One air supply has to reach four finger cocks on the back of a glove, and a thumb line besides, at −65 to +110 kPa. The datum is the middle of this part's front edge, on the cloth it sits on. The cocks enter the front at x = ±8.4 and ±25.2 mm, 7.4 mm up. Each has a shoulder 7 mm in diameter and 2 mm long with flats 5.8 mm apart, then a 4.9 mm barb, 6.5 mm long, and must not turn with its lever. Levers sweep 16.4 mm above the cloth, up to 6.5 mm behind the front. At the back, two tubes of 6 mm outside and 4 mm inside meet it at x = ±16.5 mm, 7.4 mm up. A 1.5 mm lid with a melt ridge underneath is welded on from above. Plan for 100,000 a year.

If the whole inside held air, 110 kPa would lift the lid with about 154 N. I confine the air to a walled channel 4 mm wide, which runs behind the cocks and to both tubes. Its 306 mm² lift the lid with 34 N.

The body is a shell of 61 × 29 × 13 mm in ABS, which welds and cements well. Walls are 2 mm, and 2.2 mm round the channel to carry the melt ridge. The lid drops inside a 1.1 mm rim.

Four bosses take the cocks 8.5 mm deep. Each socket repeats the two flats with 0.15 mm of play for cement. The lever turns about an upright axis, so its turning force bears sideways on the shoulder and barb along this depth; the flats, above and below, keep the cock from rolling about its barb. Pockets between and under the bosses keep thick lumps out of the moulding. The two rear barbs are moulded on. One slide forms the four sockets and another the barbs' bores. The rear corners are rounded by 9 mm, the front ones by 2.5 mm.

The model, in CadQuery:

```python
"""Manifold base. A shell with a walled gallery, and a boss that takes each cock 8.5 deep.
The origin is the middle of the underside, 14.5 behind the brief's datum; y runs toward the cocks and z up from the cloth."""

import cadquery as cq

DRAFT = 1
BOND = 0.15  # play of a cemented seat
BARB_D, BARB_NECK, BARB_TIP, BARB_L, BARB_BORE = 4.9, 4.3, 3.8, 6.5, 2.2


def barb_outline(start, length):
    """Radius and place of a hose barb's outline, from its root to its tip."""
    tip = start + length
    return [(BARB_D / 2, start), (BARB_D / 2, tip - 4.4), (BARB_NECK / 2, tip - 4), (BARB_NECK / 2, tip - 2.6), (BARB_D / 2, tip - 2.4), (BARB_TIP / 2, tip)]


def spun(outline):
    """A solid of revolution about Y from (radius, y) points; it is closed to the axis at both ends."""
    points = [(0, outline[0][1]), *outline, (0, outline[-1][1])]
    return cq.Workplane("XY").polyline(points).close().revolve(360, (0, 0, 0), (0, 1, 0))


def barb(length=BARB_L):
    return spun(barb_outline(0, length))


MANIFOLD_W, MANIFOLD_L, MANIFOLD_H, MANIFOLD_R, MANIFOLD_FRONT_R = 61, 29, 13, 9, 2.5
MANIFOLD_WALL, MANIFOLD_RIM, COVER_T = 2, 1.1, 1.5
GALLERY_W, GALLERY_Y, GALLERY_WALL = 4, 2.3, 2.2  # only this narrow channel holds air
DIRECTOR_H = 0.45
WELD_SINK = 0.05
PORT_Z, PORT_X, COCK_PITCH = 7.4, 16.5, 16.8
SHOULDER_D = 7
COCK_KEY_L, COCK_FLATS, PORT_BOSS_W = 2, 5.8, 9  # the rear shoulder sits in the manifold by two flats
COCKS = [(k - 1.5) * COCK_PITCH for k in range(4)]  # x of each cock


def manifold_outline(inset=0.0):
    return (
        cq.Sketch()
        .rect(MANIFOLD_W - 2 * inset, MANIFOLD_L - 2 * inset)
        .vertices("<Y")
        .fillet(MANIFOLD_R - inset)
        .reset()
        .vertices(">Y")
        .fillet(max(MANIFOLD_FRONT_R - inset, 0.6))
        .reset()
    )


def gallery(grow=0.0):
    """The air's channel from above: a run behind the four cocks, and a leg to each rear barb."""
    half, rear = 1.5 * COCK_PITCH + GALLERY_W / 2 - 0.5, MANIFOLD_RIM + GALLERY_WALL - MANIFOLD_L / 2
    leg_y = (GALLERY_Y + rear - grow) / 2
    return (
        cq.Sketch()
        .push([(0, GALLERY_Y)])
        .rect(2 * (half + grow), GALLERY_W + 2 * grow)
        .reset()
        .push([(-PORT_X, leg_y), (PORT_X, leg_y)])
        .rect(GALLERY_W + 2 * grow, GALLERY_Y - rear + grow)
        .reset()
        .clean()
        .vertices()
        .fillet(0.8)
        .reset()
    )


def cock_key(grow=0.0):
    """A cock's rear shoulder with its two flats; y = 0 is the manifold's face."""
    shoulder = spun([(SHOULDER_D / 2 + grow, -COCK_KEY_L), (SHOULDER_D / 2 + grow, 0.5)])
    return shoulder.intersect(cq.Workplane("XY").box(2 * SHOULDER_D, 4 * COCK_KEY_L, COCK_FLATS + 2 * grow))


def manifold_ports():
    """The four keyed sockets in front, and the bores of the two barbs behind."""
    front, back, r = MANIFOLD_L / 2, -MANIFOLD_L / 2, (BARB_D + BOND) / 2
    socket = cock_key(BOND / 2).union(
        spun([(BARB_BORE / 2, GALLERY_Y - front), (BARB_BORE / 2, -COCK_KEY_L - BARB_L - 0.2), (r - 0.05, -COCK_KEY_L - BARB_L - 0.2), (r, -COCK_KEY_L - 0.3), (r + 0.3, -COCK_KEY_L)])
    )
    sockets = [socket.translate((x, front, PORT_Z)) for x in COCKS]
    bore = spun([(BARB_BORE / 2 + 0.12, back - BARB_L - 1), (BARB_BORE / 2, back + 5)])
    bores = [bore.translate((x, 0, PORT_Z)) for x in (-PORT_X, PORT_X)]
    return sockets, bores


def manifold_cores():
    """Pockets from below, under the four bosses"""
    outlines = (
        cq.Sketch()
        .push([(x, MANIFOLD_L / 2 - 5.5) for x in COCKS])
        .rect(PORT_BOSS_W - 4, 7)
        .reset()
        .vertices()
        .fillet(1)
        .reset()
    )
    return cq.Workplane("XY", origin=(0, 0, 3)).placeSketch(outlines).extrude(-3, taper=-2 * DRAFT)


def manifold_pockets():
    """The rooms that lie between the shell, the gallery's walls and the bosses."""
    return (
        manifold_outline(MANIFOLD_WALL)
        .face(gallery(GALLERY_WALL), mode="s")
        .reset()
        .push([(x, GALLERY_Y + MANIFOLD_L / 2) for x in COCKS])
        .rect(PORT_BOSS_W, MANIFOLD_L, mode="s")
        .reset()
    )


ledge = MANIFOLD_H - COVER_T - DIRECTOR_H + WELD_SINK
base = (
    cq.Workplane("XY", origin=(0, 0, MANIFOLD_H))
    .placeSketch(manifold_outline())
    .extrude(-MANIFOLD_H, taper=DRAFT / 1.5)
)
for x in (-PORT_X, PORT_X):
    base = base.union(barb(BARB_L + 1).rotate((0, 0, 0), (0, 0, 1), 180).translate((x, 1 - MANIFOLD_L / 2, PORT_Z)))

floor_plan = cq.Workplane("XY", origin=(0, 0, ledge))
base = base.cut(floor_plan.placeSketch(manifold_pockets(), gallery()).extrude(MANIFOLD_WALL - ledge, taper=DRAFT / 1.5))
base = base.cut(floor_plan.placeSketch(manifold_outline(MANIFOLD_RIM)).extrude(MANIFOLD_H - ledge))

sockets, bores = manifold_ports()
for tool in [*sockets, *bores, manifold_cores()]:
    base = base.cut(tool)

result = base
```
